- Houses and holds the servo of a drone's release hook, dry in rain and dust (IP54).
- Datum: servo output axis; depth from the hook body's flat face.
- Servo: 40 x 20 mm, depth 1 to 38, centred at X +10. Its tabs, 54 x 18.5 mm, bear at depth 11 and take four M2.5 screws on 48 x 10 mm. Torque 2.4 N m.
- Its lead leaves the short end at X -10, depth 32.5, through a 4 x 5 x 4 mm boot. A coupling of 18 x 6 x 3.2 mm needs a place beside the servo.
- Wires enter through the body at (9, 13.5).
- M3 screws come from inside the body at (-33, 15.5), (-33, -9.5) and (37, 15.5); none may show outside.
- Room: Y -20 to +22, X -45 to +58.
- 800 a year.

Screws that come only from the body's side make this a closed cup with blind threads in its rim. It is milled from 6061-T6: outline, pockets and threads from the open side, then the closed end. The outside is 78 x 34 x 40.5 mm.

The servo's tabs rest on a ledge at depth 11, so its four screws take the torque. At stall that is 2.4 N m over 48 mm, or 50 N at each end. Below the ledge the pocket leaves 1 mm at each short end and 0.5 mm behind the servo, over a 2 mm floor.

A second pocket beside the servo holds the coupling. The lead's boot drops down a 6 mm slot between the tab's screws, and a wider cut over the tab leads the wires to the body.

The rim has a seat 0.8 mm deep inside a 1 mm lip. The lip stops on the body, so a 1 mm gasket is always squeezed by a fifth, however hard the screws are turned.

The model, in CadQuery:

```python
"""Servo cover. It is screwed on from inside the hook body, which is opened on the bench.

The servo's output axis stands at CAM_AT, and the hook body's flat face is Z = -12; depth runs from there toward -Z.
"""

import cadquery as cq

PITCH = {2: 0.4, 2.5: 0.45, 3: 0.5, 4: 0.7}  # ISO 261 coarse
CASE_HALF = 12
COVER_THREAD = 6.5
CAM_AT = (-2, -54)
COVER, COVER_Y, COVER_END, COVER_R, COVER_EDGE, COVER_FLOOR = (78, 34), -51, -52.5, 2.5, 2, 2
GASKET_GAP = 0.8
COVER_FACE, COVER_LIP = -CASE_HALF - GASKET_GAP, 1  # the gasket's seat, and the lip round it that stops on the hook body
COVER_SCREWS = [(-35, -38.5), (-35, -63.5), (35, -38.5)]  # all clear of levers and switches
SERVO = (40, 20, 37)
SERVO_X = CAM_AT[0] + 10
SERVO_LEDGE = -23
SERVO_SCREWS = [(SERVO_X + x, CAM_AT[1] + y) for x in (-24, 24) for y in (-5, 5)]  # standard servo, 48 x 10
SERVO_ROOM = (42, 28)
TAB_ROOM = (56, 22)
COVER_POCKET_X, COVER_POCKET = -26.5, (10, 17)
LEAD_SLOT, LEAD_FLOOR = 6, -47.3  # the boot goes down this slot, between the tab's screws
WIRE_WAY_AT, WIRE_WAY = (-16.5, -48.5), (26, 23)  # over the tab
BOX_CORNER = 4.2


def rounded_block(size, r, center, bottom, top=0):
    return (
        cq.Workplane("XY", origin=(*center, bottom))
        .rect(*size)
        .extrude(top - bottom)
        .edges("|Z")
        .fillet(r)
    )


def bore(d, depth, z, points):
    return cq.Workplane("XY", origin=(0, 0, z)).pushPoints(points).circle(d / 2).extrude(-depth)


def tapped(d, depth, z, points):
    """A blind thread, drilled two pitches deeper."""
    return bore(d, depth, z, points).union(bore(d - PITCH[d], depth + 2 * PITCH[d], z, points))


LEAD_SLOT_ENDS = [(COVER_POCKET_X + 1, CAM_AT[1]), (SERVO_X - SERVO[0] / 2 + LEAD_SLOT / 2, CAM_AT[1])]

lead_slot = (
    cq.Workplane("XY", origin=((LEAD_SLOT_ENDS[0][0] + LEAD_SLOT_ENDS[1][0]) / 2, CAM_AT[1], LEAD_FLOOR))
    .slot2D(LEAD_SLOT_ENDS[1][0] - LEAD_SLOT_ENDS[0][0] + LEAD_SLOT, LEAD_SLOT)
    .extrude(-LEAD_FLOOR)
)

gasket_seat = rounded_block([size - 2 * COVER_LIP for size in COVER], 2.2, (0, COVER_Y), COVER_FACE)

cover = (
    rounded_block(COVER, COVER_R, (0, COVER_Y), COVER_END, -CASE_HALF)
    .faces("<Z")
    .edges()
    .chamfer(COVER_EDGE)
    .cut(gasket_seat)
    # the pockets for the servo and its plug
    .cut(rounded_block(SERVO_ROOM, BOX_CORNER, (SERVO_X, COVER_Y), COVER_END + COVER_FLOOR))
    .cut(rounded_block(COVER_POCKET, BOX_CORNER, (COVER_POCKET_X, COVER_Y), COVER_END + COVER_FLOOR))
    # the ledges for the servo's tabs and the wires' way over them
    .cut(rounded_block(TAB_ROOM, 2.2, (SERVO_X, CAM_AT[1]), SERVO_LEDGE))
    .cut(rounded_block(WIRE_WAY, BOX_CORNER, WIRE_WAY_AT, SERVO_LEDGE))
    .cut(lead_slot)
    .cut(tapped(2.5, COVER_THREAD, SERVO_LEDGE, SERVO_SCREWS))
    .cut(tapped(3, COVER_THREAD, COVER_FACE, COVER_SCREWS))
)

result = cover
```
